A depth camera looks out through a robot's dark, curved visor, and light reflected inside the visor must not reach its lenses. The camera's front is 90 × 25 mm with fully round ends and its body is 25 mm deep; from that front, the visor's inner face is about 24 mm ahead in the middle and about 12 mm ahead at 47 mm to either side. The visor comes off with the face cover and must not rub on this shade, which carries no load, works indoors and is needed 20 times a year.

To stop stray light, the shade has to surround the camera and end just short of the visor. I make it a sleeve with the camera's own outline, 1.7 mm thick and 94 × 29 mm outside. From the camera's front on, its walls lean outward by 25°; there they are 1.5 mm thick, and the front edge measures about 102 × 50 mm.

Straight walls would cut into the picture. In the middle the sleeve stands about 23.5 mm ahead of the camera's front, and straight walls would end there 12.8 mm above and below the lenses' axes. That would leave them 2 × atan(12.8 / 23.5) = 57° of height at most, and less the deeper they sit; stereo depth cameras of this size see about 58° high and 87° wide. Leaning walls end 12.8 + 23.5 × tan 25° = 23.8 mm from the axes, which leaves about 90°. The picture's corners are tighter. The sleeve ends about 11 mm ahead there, and the view of an outermost lens, 32 mm from the middle and 5 mm deep, reaches 17.2 mm out from the centre of the round end; the wall stands 12.8 + 11 × tan 25° = 17.9 mm out. So the lenses may sit up to 5 mm deep.

It reaches back 8 mm over the camera's body with 0.3 mm of play all round. That centres it within half a millimetre and gives a bonding face, so it needs no screws beside the lenses. Nothing stops it lengthwise, and over 8 mm this play would let it tilt by about 4°, which brings the top or bottom of its front edge nearly 2 mm forward, onto the visor. So its rear edge is pressed against four 17 mm spacers on the frame behind the camera, two above the camera and two below, near the ends of the straight sides: they set its depth and keep it square while the glue hardens.

Less play wouldn't do for a printed part. PA12 powder strays by about 0.3 mm, so with 0.1 mm all round a 90.2 mm bore could come out 0.1 mm narrower than the camera. The 90.6 mm bore comes out at 90.3 mm or more and passes over it.

The front edge follows the visor's curve about 0.75 mm behind it. A straight edge would either touch the visor at the sides or leave a wide gap in the middle. The curved edge is why I print it in PA12 powder: it costs nothing extra there, and 20 a year don't pay for a mould. The black plastic stays unpainted, as gloss would reflect.

CAD program (CadQuery, mm):

```python
"""Camera hood. Shades the camera from reflections inside the visor.
The origin lies on the neck's pitch axis, z up; the camera looks toward -y, with its back at y = -50, its front at y = -75 and its middle at z = 125."""

import math
import cadquery as cq

CROWN = 1750
NECK_H = 1525
WALL = 2.2


def hoop(z, x0, x1, y0, y1, fullness):
    a, b = (x1 - x0) / 2, (y1 - y0) / 2
    fine = [cq.Vector(a * math.cos(t) ** (2 / fullness), b * math.sin(t) ** (2 / fullness)) for t in (k * math.pi / 400 for k in range(201))]
    run = [0]
    for p, q in zip(fine, fine[1:]):
        run.append(run[-1] + (q - p).Length)
    steps = [(sum(r <= s for r in run) - 1, s) for s in (run[-1] * (k + 0.5) / 6 for k in range(6))]
    quarter = [fine[i] + (fine[i + 1] - fine[i]) * ((s - run[i]) / (run[i + 1] - run[i])) for i, s in steps]
    points = [cq.Vector(x0 + a + i * p.x, y0 + b + j * p.y, z) for i, j in ((-1, 1), (-1, -1), (1, -1), (1, 1)) for p in quarter[:: i * j]]
    return cq.Wire.assembleEdges([cq.Edge.makeSpline(points, periodic=True, parameters=list(range(len(points) + 1)))])


def even(rows):
    """Rows at even steps, on curves that pass through the given ones and never overshoot them."""
    steps = [math.hypot(b[0] - a[0], max(abs(v - u) for u, v in zip(a[1:5], b[1:5]))) for a, b in zip(rows, rows[1:])]
    rates = [[(v - u) / h for u, v in zip(a, b)] for a, b, h in zip(rows, rows[1:], steps)]
    slopes = [rates[0], *([2 * p * q / (p + q) if p * q > 0 else 0 for p, q in zip(a, b)] for a, b in zip(rates, rates[1:])), rates[-1]]
    out, count = [], min(3 * len(rows), 30)
    for i in range(count):
        s, k = i * sum(steps) / (count - 1), 0
        while k < len(steps) - 1 and s > steps[k]:
            s, k = s - steps[k], k + 1
        t, h = s / steps[k], steps[k]
        weights = ((1 + 2 * t) * (1 - t) ** 2, t * t * (3 - 2 * t), t * (1 - t) ** 2 * h, t * t * (t - 1) * h)
        out.append([sum(w * v for w, v in zip(weights, values)) for values in zip(rows[k], rows[k + 1], slopes[k], slopes[k + 1])])
    return out


def skin(rows, wall):
    """The room inside a smooth solid up through the rows, with a wall all round and at both ends."""
    rows = even(rows)
    near = [(rows[max(k - 1, 0)], rows[min(k + 1, len(rows) - 1)]) for k in range(len(rows))]
    inner = []
    for row, (a, b) in zip(rows, near):
        leans = [way * (b[i] - a[i]) / (b[0] - a[0]) for i, way in ((1, 1), (2, -1), (3, 1), (4, -1))]
        sink = wall * math.sin(math.atan(sum(leans) / 4))
        inner.append([row[0] - sink, *(v + way * (wall * math.hypot(1, m) - sink * m) for v, m, way in zip(row[1:5], leans, (1, -1, 1, -1))), row[5]])
    inner[0][0] = rows[0][0] + wall
    inner[-1][0] = rows[-1][0] - wall
    return cq.Workplane(obj=cq.Solid.makeLoft([hoop(*row) for row in inner]))


def centred(*rows):
    """Rows (z, half width, front, back, fullness) of a skin that is the same left and right."""
    return tuple((z, -half, half, -front, back, fullness) for z, half, front, back, fullness in rows)


HEAD_ROWS = centred((-6, 30, 72, 10, 2.1), (4, 50, 86, 42, 2.1), (30, 68, 95, 68, 2.2), (70, 82, 100, 90, 2.25), (120, 87, 102, 102, 2.25), (158, 83, 97, 100, 2.2),
                    (190, 66, 78, 84, 2.1), (212, 44, 52, 58, 2), (222, 22, 25, 31, 2), (CROWN - NECK_H, 6, 5, 11, 2))  # from the neck's pitch axis
FACE_FRONT = -50
CAMERA_FRONT = FACE_FRONT - 25
EYE_LEVEL = 125
LEAN = 25  # degrees; straight walls would cut into the picture


def sleeve(back, radius):
    """Straight over the camera's body; from the camera's front on it leans outward."""
    wide = radius + (CAMERA_FRONT + 120) * math.tan(math.radians(LEAN))
    straight = (
        cq.Workplane("XZ", origin=(0, back, EYE_LEVEL))
        .slot2D(65 + 2 * radius, 2 * radius)
        .extrude(back - CAMERA_FRONT)
    )
    leaning = (
        cq.Workplane("XZ", origin=(0, CAMERA_FRONT, EYE_LEVEL))
        .slot2D(65 + 2 * radius, 2 * radius)
        .workplane(offset=CAMERA_FRONT + 120)
        .slot2D(65 + 2 * wide, 2 * wide)
        .loft()
    )
    return straight.union(leaning)


result = (
    sleeve(FACE_FRONT - 17, 14.5)
    .cut(sleeve(0, 12.8))  # 0.3 of play round the camera: printed PA12 strays by as much
    .intersect(skin(HEAD_ROWS, WALL + 1))
)
```
